An upright servomotor on a welding robot's turning deck needs a cover against spatter and knocks. From the motor's axis on the deck, with x forward, the motor is 100 mm square and 182 mm high. Two 17 mm plugs stand out from its +y side, at heights of 139 and 170 mm, and reach 76 mm from the axis; they are plugged in after the cover is on. Threads for M6 screws are at (18.8, −105.6) and (−21.3, 78.4) mm. A gear case begins 80 mm in front of the axis. The cover bears no load, and 400 are made a year.

This is a deep box, over 200 mm high, that must lift straight off the motor. At 400 a year a sand casting in A356 gives the rounded shape without a die.

The walls are 4 mm and lean in by 1.1°, so that pattern and core draw. At the foot the hood measures 144 x 156 mm. The motor keeps at least about 7 mm to the sides, even at its top where the draft has narrowed the room, and 24 mm to the roof. Outer edges of 14 mm and inner ones of 10 mm keep the wall even round the roof.

Two 24 mm holes pass the plugs with 3.5 mm round each, enough for a casting's tolerance, though not dust-tight. Two ears, 10 mm high, take the screws outside the wall, where a key reaches them. Only the rim is milled. A low disc on the roof has no function.

The part in build123d (millimetres):

```python
"""Motor hood. The origin lies on the deck's turning axis, level with the underside of the robot's base: the motor's axis stands at x = -118.75, y = 19.64, and the hood's foot on the deck at z = 305."""

import math
from dataclasses import dataclass, replace
from itertools import accumulate
from types import SimpleNamespace as Sizes
from build123d import *

WAYS = {"+X": Vector(1, 0, 0), "-X": Vector(-1, 0, 0), "+Y": Vector(0, 1, 0), "-Y": Vector(0, -1, 0), "+Z": Vector(0, 0, 1), "-Z": Vector(0, 0, -1)}
PITCH = {3: 0.5, 4: 0.7, 5: 0.8, 6: 1, 8: 1.25, 10: 1.5, 12: 1.75, 16: 2}  # ISO 261 coarse
CLEAR = {3: 3.4, 4: 4.5, 5: 5.5, 6: 6.6, 8: 9, 10: 11, 16: 18}  # ISO 273 medium, but M16 has 0.5 more
DRAFT = 1.5
SLOPE = math.tan(math.radians(DRAFT))
LEAD_IN = 0.5
DRILL_POINT = 140
CENTRE = (0, 0)


def spot(way, level, point=CENTRE):
    """The point of a face that lies square to this way at this level."""
    xyz = list(point[:2])
    xyz.insert("XYZ".index(way[-1]), level)
    return Vector(*xyz)


def sense(way):
    return 1 if way[0] == "+" else -1


def back(way):
    return "+-"[way[0] == "+"] + way[1]


def facing(way, level, point=CENTRE):
    """The place at that point whose z runs along the way."""
    return Location(Plane(spot(way, level, point), x_dir=spot(way, 0, (1, 0)), z_dir=WAYS[way]))


def polar(radius, angle, centre=CENTRE):
    return centre[0] + radius * math.cos(math.radians(angle)), centre[1] + radius * math.sin(math.radians(angle))


def grid(firsts, seconds, *radius):
    return [(a, b, *radius) for a in firsts for b in seconds]


def grown(outline, by):
    return [(a, b, r + by) for a, b, r in outline]


@dataclass(frozen=True)
class Holes:
    """Like holes in one face; way points out of their mouths. kind: drill, tap, ream (H7), seat (H7, flat floor) or pocket."""
    way: str
    level: float
    points: list
    d: float
    depth: float
    kind: str = "drill"
    through: bool = False
    fine: float = 0
    turn: float = 0  # of the whole pattern, about z

    @property
    def pitch(self):
        return self.fine or PITCH[self.d]

    @property
    def drill(self):
        return round(self.d - self.pitch + 0.01, 1) if self.kind == "tap" else self.d - (0.25 if self.d > 5 else 0.1) * (self.kind == "ream")

    @property
    def drilled(self):
        """Depth of the drill's full diameter."""
        return self.depth + (0 if self.through else 2.5 * self.pitch if self.kind == "tap" else 1.5 * (self.kind == "ream"))

    @property
    def floor(self):
        return self.level - sense(self.way) * self.depth

    def places(self, lift=0):
        return [Rot(0, 0, self.turn) * facing(self.way, self.level + sense(self.way) * lift, p) for p in self.points]

    def cleared(self, grip):
        """The clearance holes of the piece that these threads hold down."""
        return Holes(self.way, self.level + sense(self.way) * grip, self.points, CLEAR[self.d], grip, through=True)

    def mating(self):
        return replace(self, way=back(self.way))

    def from_behind(self):
        return replace(self, way=back(self.way), level=self.floor)

    def below(self, d, depth, kind="pocket", through=False):
        return Holes(self.way, self.floor, self.points, d, depth, kind, through)


@dataclass(frozen=True)
class Stage:
    """A spur pair, 20 degrees; the pinion's teeth are shifted out and the wheel's in, and each is thinned by half the backlash. start: where the wheel begins along the train."""
    module: float
    pinion: int
    wheel: int
    start: float
    width: float
    backlash: float
    shift: float = 0.3

    @property
    def centres(self):
        return self.module * (self.pinion + self.wheel) / 2

    @property
    def end(self):
        return self.start + self.width

    def teeth(self, which):
        count, shift = (self.pinion, self.shift) if which == "pinion" else (self.wheel, -self.shift)
        return Sizes(module=self.module, count=count, shift=shift, thinned=self.backlash / 2, tip=self.module * (count + 2 + 2 * shift))


def shaft_centres(stages, centre, *angles):
    """Output gear, pinion shafts and motor: each lies at its angle from the one before."""
    return list(accumulate(zip(stages, angles), lambda p, step: polar(step[0].centres, step[1], p), initial=centre))


MOTOR_100 = Sizes(square=100, circle=115, screw=6, pilot=95, flange=10, lengths=(120, 38, 24), shaft=(22, 30), socket=(12, 22), pin=(4, 20))
GEAR_ROOM = 3  # between a gear's side and the casting
MAIN_STAGES = [Stage(3, 13, 76, 0, 34, 0.1), Stage(2, 15, 70, 37, 20, 0.08), Stage(1.5, 17, 76, 60, 12, 0.04)]  # 122 to 1
MAIN_SET = dict(stages=MAIN_STAGES, bearings=("32005", "6004"), seats=(30, 24), motor=MOTOR_100, motor_at=104, pinion_hole=34, name="Main")
SWIVEL_TRAIN = Sizes(**MAIN_SET, way="+Z", level=201, centres=shaft_centres(MAIN_STAGES, CENTRE, 104, 209, 260), motor_turn=0)


def along(train, distance):
    return train.level + sense(train.way) * distance


def rear(train):
    """Level of the gear chamber's wall on the motor side."""
    return along(train, train.stages[-1].end + GEAR_ROOM)


DECK = Sizes(level=rear(SWIVEL_TRAIN), top=304, pad=along(SWIVEL_TRAIN, SWIVEL_TRAIN.motor_at), parting=-52, wall=22)
HOOD = Sizes(outline=grid((-174, -74), (-50, 62), 22), top=515, wall=4, edge=14, ear=10, land_edge=-48, cap=(-157, -32, 13), cap_height=5)
HOOD_THREADS = Holes("+Z", DECK.pad, [(-100, -86), (-140, 98)], 6, 12, "tap")


def band(outline):
    """The arcs (a, b, radius, from, to) of a band round the circles, counter-clockwise."""
    turns = set()
    for a, b, r in outline:
        for c, d, s in outline:
            if math.hypot(c - a, d - b) > abs(r - s):
                turns.add(round(math.degrees(math.atan2(d - b, c - a) - math.acos((r - s) / math.hypot(c - a, d - b))) % 360, 9) % 360)
    turns, arcs = sorted(turns) or [0], []
    for start, end in zip(turns, turns[1:] + [turns[0] + 360]):
        u, v = polar(1, (start + end) / 2)
        outermost = max(outline, key=lambda c: c[0] * u + c[1] * v + c[2])
        if arcs and arcs[-1][:3] == outermost:
            start = arcs.pop()[3]
        arcs.append((*outermost, start, end))
    if len(arcs) > 1 and arcs[0][:3] == arcs[-1][:3]:
        arcs[0] = (*arcs[0][:3], arcs.pop()[3] - 360, arcs[0][4])
    first = min(range(len(arcs)), key=lambda k: outline.index(arcs[k][:3]))
    return arcs[first:] + arcs[:first]


def sketch(axis, level, outline):
    """The outline as a face square to the axis."""
    arcs = band(outline)
    if len(arcs) == 1:
        return Face(Wire.make_circle(arcs[0][2], Plane(facing("+" + axis, level, arcs[0]))))
    points = [[spot(axis, level, polar(r, t, (a, b))) for t in (start, (start + end) / 2, end)] for a, b, r, start, end in arcs]
    return Face(Wire([e for p, q in zip(points, points[1:] + points[:1]) for e in (Edge.make_three_point_arc(*p), Edge.make_line(p[2], q[0]))]))


def tiers(axis, *levels):
    """A ruled loft through (level, outline)."""
    return Solid.make_loft([sketch(axis, *level).outer_wire() for level in levels], ruled=True)


def prism(axis, outline, start, end, edge=0, draft=0):
    """The outline drawn out from start to end, where it is smaller by the draft and has its edge rounded."""
    if draft:
        solid = tiers(axis, (start, outline), (end, grown(outline, -abs(end - start) * math.tan(math.radians(draft)))))
    else:
        solid = Solid.extrude(sketch(axis, start, outline), spot(axis, end - start))
    return solid.fillet(edge, edges_at(solid, axis, end)) if edge else solid


def drafted(axis, outline, start, end, edge=0, stock=0):
    """With stock, it begins so much before its start."""
    return prism(axis, grown(outline, stock * SLOPE), start - math.copysign(stock, end - start), end, edge, DRAFT)


def edges_at(shape, axis, level):
    k = "XYZ".index(axis)
    return [e for e in shape.edges() if all(abs(tuple(e @ t)[k] - level) < 1e-4 for t in (0, 0.3, 0.6))]


def half_section(points):
    """A face through (radius, z), to be revolved about z."""
    return Face(Wire.make_polygon([(r, 0, z) for r, z in points]))


def spun(points):
    return Solid.revolve(half_section(points), 360, Axis.Z)


def cut(*shapes):
    add(list(shapes), mode=Mode.SUBTRACT)


def drill(*patterns):
    """Cuts these holes into the part that is being built."""
    for h in patterns:
        r, core = h.d / 2, h.drill / 2
        mouth = [(r + LEAD_IN, 0), (r, -LEAD_IN)] if h.kind in ("seat", "ream") else [(r, 0)]
        if h.through or h.kind in ("seat", "pocket"):
            end = [(0, -h.depth)]
        else:
            end = [(core, -h.depth), (core, -h.drilled)] * (h.kind != "drill") + [(0, -h.drilled - core / math.tan(math.radians(DRILL_POINT / 2)))]
        tool = spun([(0, 0), *mouth, (r, -h.depth), *end])
        cut(*(place * tool for place in h.places()))


def hood_skin(stock=0):
    with BuildPart() as skin:
        add(prism("Z", grown(HOOD.outline, stock * 0.02), DECK.pad - stock, HOOD.top, HOOD.edge, 1.1))
        for x, y in HOOD_THREADS.points:
            add(drafted("Z", [(x, y, 11), (x, y * 0.7, 16)], DECK.pad - stock, DECK.pad + HOOD.ear))
        add(drafted("Z", [HOOD.cap], HOOD.top - 1, HOOD.top + HOOD.cap_height, 2))
    return skin.part


def hood_room(reach=0):
    return prism("Z", grown(HOOD.outline, reach * 0.02 - HOOD.wall), DECK.pad - reach, HOOD.top - HOOD.wall, HOOD.edge - HOOD.wall, 1.1)


def plug_levels(motor):
    """Where the power and the resolver plug stand on a motor's side, from its flange."""
    stator, brake, resolver = motor.lengths
    return stator + brake / 2, stator + brake + resolver / 2


HOOD_HOLES = Holes("+Y", HOOD.outline[1][1] + HOOD.outline[1][2], [(SWIVEL_TRAIN.centres[-1][0], DECK.pad + z) for z in plug_levels(MOTOR_100)], 24, 12, through=True)

with BuildPart() as hood:
    add(hood_skin())
    cut(hood_room())
    drill(HOOD_THREADS.cleared(HOOD.ear), HOOD_HOLES)

result = hood.part
```
